Twelve magnets have to be glued evenly round the inside of a steel bell while they pull and push at each other. This part sets their places and stays in the motor for good. Depths are from the underside of the bell's lip.

The bell's bore is 29.8 mm, the lip's 27.8 mm, and the bell ends at 10.8 mm. The magnets are 5 mm wide and 9 mm long, and their upper ends must lie at 1.5 mm. They stand 30 degrees apart, and their inner faces lie on a 27.76 mm circle. A fixed core of 27.2 mm runs inside them, so nothing may stand inward of the magnets. The rotor reaches 14,000 rpm and gets hot; the glues are good for 155 C. It must not carry magnetic flux. Yearly need is 3,000.

A plastic part can't short the magnets' flux, and PPS-GF40 stands the heat. Moulding makes all twelve places at once, where loose strips would have to be set one by one.

A ring 1.5 mm high rests under the lip and stops the magnets at the right depth. From it hang twelve fingers, 9 mm long and 2 to 2.5 mm wide at the root. The pockets between them are 5.2 mm wide there, 0.1 mm clear of each side of a magnet. Half a degree of draft makes them wider towards the open end, so the magnets slide in easily and the part leaves its mould.

The fingers' inner faces start level with the magnets and lean away from the core. The outside is 29.7 mm, which leaves room for glue, and its upper edge is chamfered to clear the bell's corner. A flat 0.35 mm deep keeps the gate's scar off the bore.

The part in CadQuery (millimetres):

```python
"""Magnet spacer."""

import math
import cadquery as cq

LEAD_IN = 0.3
CORE_Z = 8.8
SHEET_T, SHEETS = 0.2, 35  # with their bonding varnish
GLUE_PLAY = 0.04
CORE_H = SHEETS * SHEET_T
CORE_MID_Z = CORE_Z + CORE_H / 2
BELL_D, BELL_WALL = 32, 1.1  # the wall carries the magnets' flux from pole to pole
RIM_Z = 19
RIM_BORE, RIM_T = 27.8, 0.7
BELL_BORE = BELL_D - 2 * BELL_WALL
LIP_Z = RIM_Z - RIM_T
POLES = 12
MAGNET_W, MAGNET_L, MAGNET_T = 5, 9, 1
MAGNET_Z = CORE_MID_Z - MAGNET_L / 2
MAGNET_D = BELL_BORE - GLUE_PLAY
MAGNET_BORE = MAGNET_D - 2 * MAGNET_T
SPACER_D, SPACER_DRAFT = BELL_BORE - 0.1, 0.5
POCKET_W = MAGNET_W + 0.2
GATE_FLAT = SPACER_D / 2 - 0.35  # keeps the gate's scar off the bell


def section(points):
    """Half section (radius, height) of a turned shape."""
    return cq.Workplane("XZ").polyline(points).close()


def make_magnet_spacer():
    """A ring under the bell's lip, with a finger between each two magnets. Its origin is at the fingers' roots."""
    lean, ring_h = MAGNET_L * math.tan(math.radians(SPACER_DRAFT)), LIP_Z - MAGNET_Z - MAGNET_L
    outside, inside, pocket = SPACER_D / 2, MAGNET_BORE / 2, POCKET_W / 2
    wall = section([(inside + lean, -MAGNET_L), (outside - lean, -MAGNET_L), (outside, 0), (outside, ring_h - LEAD_IN), (outside - LEAD_IN, ring_h),
                    (RIM_BORE / 2, ring_h), (inside, 0)])
    spacer = wall.revolve(360, (0, 0, 0), (0, 1, 0))
    magnet_pocket = (
        cq.Workplane("YZ", origin=(inside - 1, 0, 0))
        .polyline([(-pocket - lean, -MAGNET_L), (pocket + lean, -MAGNET_L), (pocket, 0), (-pocket, 0)])
        .close()
        .extrude(MAGNET_T + 2)
    )
    for k in range(POLES):
        spacer = spacer.cut(magnet_pocket.rotate((0, 0, 0), (0, 0, 1), k * 360 / POLES))
    gate = cq.Workplane("YZ", origin=(GATE_FLAT, 0, 0)).rect(SPACER_D, 4 * MAGNET_L).extrude(1)
    return spacer.cut(gate)


result = make_magnet_spacer()
```
